A motor shaft, 4 mm across and 3.5 mm over its flat for the last 10 mm, turns two disc magnets at 1,500 rpm under a hotplate, and this part joins them to it. The magnets are 25 x 5 mm and 20.5 g each, with centres 32 mm apart, and lie on two 5 mm steel plies of the same 57 x 25 mm oblong outline, each with a 7.2 mm hole in its middle. From the shaft's tip, a hot tray is 20.5 mm up and screw heads are 10.6 mm down; the rotor turns in a 66 mm round opening. Allow for 200 °C. The yearly number is 20,000.

At 200 °C most moulding plastics go soft, so I take PPS with 40% glass. Each magnet pulls outward with 0.0205 kg x 0.016 m x 157² = 8 N, which the bond and a wall about 1.9 mm thick hold easily.

An oblong pocket takes both steel plies and the lower 3 mm of the magnets. They stand 2 mm proud of its rim, with their faces 17 mm above the shaft's tip, 3.5 mm short of the tray. A peg through the plies' holes keeps the magnets apart while the bond sets; it is cored, so that it doesn't sink.

The pocket's floor corner needs a 1 mm radius, which would tilt a sharp-edged ply. A seat raised by 0.6 mm lifts the steel clear of it.

Underneath, a hub 9 mm long has a flatted bore with 0.15 mm of room for adhesive. The flat carries the torque. At 61.6 mm long the rotor clears its opening by 2.2 mm.

The part in CadQuery (millimetres):

```python
"""Magnet carrier."""

import cadquery as cq

MOTOR_SHAFT = 4
MOTOR_FLAT = 3.5
MAGNET_D, MAGNET_T, MAGNET_SPAN, YOKE_T, CARRIER_WALL, CARRIER_PLAY, HUB_D, HUB_L = 25, 5, 32, 5, 2, 0.15, 8.5, 9
YOKE_PLIES = 2  # together they carry the magnets' flux past the peg
YOKE_H = YOKE_PLIES * YOKE_T
YOKE_SEAT = 0.6  # it lifts the yoke clear of the pocket's rounded corner
PEG_D = MAGNET_SPAN - MAGNET_D - 2 * CARRIER_PLAY  # it keeps the magnets apart
BOND_GAP = 0.15  # of the carrier on the flatted shaft


def d_section(d, flat):
    return cq.Sketch().circle(d / 2).push([(0, flat)]).rect(d, d, mode="s")


def slot(z, width):
    return cq.Workplane("XY", origin=(0, 0, z)).slot2D(MAGNET_SPAN + width, width)


def cone(bottom_radius, top_radius, height, z):
    return cq.Workplane(obj=cq.Solid.makeCone(bottom_radius, top_radius, height, cq.Vector(0, 0, z)))


pocket, deep, floor = MAGNET_D + 2 * CARRIER_PLAY, YOKE_H + MAGNET_T - 2, CARRIER_WALL - YOKE_SEAT

carrier = (
    slot(CARRIER_WALL + deep, pocket + 2 * CARRIER_WALL + 0.3)
    .extrude(-CARRIER_WALL - deep - YOKE_SEAT, taper=1)
    .faces("<Z")
    .edges()
    .fillet(1.5 * CARRIER_WALL)
)
cavity = slot(floor, pocket).extrude(deep + YOKE_SEAT, taper=-0.8).faces("<Z").edges().fillet(CARRIER_WALL / 2)
seat = slot(floor, pocket - 2 * CARRIER_WALL).extrude(YOKE_SEAT, taper=60)
carrier = (
    carrier.cut(cavity)
    .union(seat)
    .union(cone(PEG_D / 2 + 0.05, PEG_D / 2 - 0.1, deep, CARRIER_WALL))
    .cut(cone(1.4, 1.6, deep, CARRIER_WALL))
    .union(cone(HUB_D / 2 - 0.2, HUB_D / 2, HUB_L, -HUB_L))
    .edges(
        cq.selectors.BoxSelector(
            (-HUB_D, -HUB_D, -YOKE_SEAT - 0.1), (HUB_D, HUB_D, -YOKE_SEAT + 0.1), boundingbox=True
        )
    )
    .fillet(0.8)
)
shaft = cq.Workplane("XY").placeSketch(d_section(MOTOR_SHAFT + BOND_GAP, MOTOR_FLAT + BOND_GAP)).extrude(-HUB_L)

result = carrier.cut(shaft)
```
